- Carries the laser scanner that a hospital robot steers by, 2,000 a year.
- Datum: the scanner's centre line, x forward, on top of the steel base plate, mm.
- Scanner: 150 g, 50 x 50 mm base, to stand level 50 mm above the plate. M3 threads in its underside at (-14, -18) and (14, 18).
- Base plate: M4 threads at (-18, ±39) and (8, ±39), reached from above.
- A cable comes up through the plate at (0, -12) and runs off to the rear, under the scanner.
- A power converter begins 33 mm behind the datum.
- Closed, dry housing; shocks from door sills.

The scanner has to stand 50 mm up with a cable passing beneath it, so I bridge over the cable: a table with two legs and outward feet, open at front and rear. It is one piece of 2 mm S235, laser-cut, bent four times and powder coated.

At 150 g, strength isn't the question. What matters is that the scanner stays level, and a leg along each side holds the table better than a single post would.

The top is 48 mm long, from 28 mm behind the centre to 20 in front, which clears the converter. The legs' outer faces are 56 mm apart, so the table is a little wider than the scanner. The feet turn outward to bring their four M4 screws beside the scanner, where a key reaches them from above. The scanner is screwed on from below before the shelf goes in.

The model, in build123d:

```python
"""Sensor shelf, drawn where it stands in the robot: x forward from the drive axle, z up from the floor. The brief's datum is at (212, 0, 106)."""

import math
from build123d import *

PLATE_Z = 100
PLATE_T = 6
PLATE_TOP = PLATE_Z + PLATE_T
LIDAR_X = 212
SENSOR_Z = 156
BOX_T = 2
SHELF_X, SHELF_HALF, SHELF_SCREWS = (184, 232), 28, [(x, sy * 39) for x in (194, 220) for sy in (-1, 1)]
CLEAR = {2.9: 3.4, 3: 3.4, 3.5: 4, 4: 4.5, 5: 5.5, 6: 6.6, 8: 9}


def tan(degrees):
    return math.tan(math.radians(degrees))


def block(x=(-600, 600), y=(-600, 600), z=(-100, 1600)):
    x, y, z = sorted(x), sorted(y), sorted(z)
    return Solid.make_box(x[1] - x[0], y[1] - y[0], z[1] - z[0], Plane((x[0], y[0], z[0])))


def peg(plane, d, long, draft=0.5):
    """A drafted round boss or core pin: d across at the plane, growing along its normal."""
    return Solid.make_cone(d / 2, d / 2 + long * tan(draft), long, plane) if draft else Solid.make_cylinder(d / 2, long, plane)


def cut(*solids):
    add(list(solids), mode=Mode.SUBTRACT)


def bore(planes, d, deep):
    """Plain holes that start at each plane and run along its normal."""
    cut(*[peg(plane, d, deep, 0) for plane in planes])


def fold(plane, wide, t, angle=90, radius=None):
    """Bends the sheet at a plane whose x leaves its edge and whose z goes through it; the inner radius is one thickness unless given. Gives the plane after the bend."""
    radius = radius or t
    axis = Axis(plane.from_local_coords((0, 0, t + radius if angle > 0 else -radius)), plane.y_dir * -math.copysign(1, angle))
    add(Solid.revolve(Face(Wire.make_polygon([plane.from_local_coords((0, y, z)) for y, z in ((-wide / 2, 0), (wide / 2, 0), (wide / 2, t), (-wide / 2, t))])), abs(angle), axis))
    return Plane(axis.position + (plane.origin - axis.position).rotate(axis, abs(angle)), x_dir=plane.x_dir.rotate(axis, abs(angle)), z_dir=plane.z_dir.rotate(axis, abs(angle)))


def flange(plane, wide, t, angle, long, corner=0):
    """A bend and the flat after it. Gives the plane at the flat's far edge."""
    start = fold(plane, wide, t, angle)
    face = Face(Wire.make_polygon([(0, -wide / 2), (long, -wide / 2), (long, wide / 2), (0, wide / 2)]))
    if corner:
        face = face.fillet_2d(corner, face.vertices().group_by(Axis.X)[-1])
    add(Solid.extrude(start * face, start.z_dir * t))
    return Plane(start.from_local_coords((long, 0, 0)), x_dir=start.x_dir, z_dir=start.z_dir)


def edge_of(at, way, up=(0, 0, 1)):
    return Plane(at, x_dir=way, z_dir=up)


def spots_of(places, spots):
    return [(place * Pos(*spot)).position for place in places for spot in spots]


def flat(points):
    return [(p.X, p.Y) for p in points]


LIDAR_HOLES = [(-14, -18), (14, 18)]


def lidar_screws():
    return flat(spots_of([Pos(LIDAR_X, 0)], LIDAR_HOLES))


t, long, x = BOX_T, SHELF_X[1] - SHELF_X[0], sum(SHELF_X) / 2
with BuildPart() as shelf:
    add(block(SHELF_X, (2 * t - SHELF_HALF, SHELF_HALF - 2 * t), (SENSOR_Z - t, SENSOR_Z)))
    for sy in (-1, 1):
        leg = flange(edge_of((x, sy * (SHELF_HALF - 2 * t), SENSOR_Z), (0, sy, 0), (0, 0, -1)), long, t, 90, SENSOR_Z - PLATE_TOP - 4 * t)
        flange(leg, long, t, -90, 15, 3)
    bore([Plane((x, y, SENSOR_Z - t)) for x, y in lidar_screws()], CLEAR[3], t)
    bore([Plane((x, y, PLATE_TOP)) for x, y in SHELF_SCREWS], CLEAR[4], t)

result = shelf.part
```
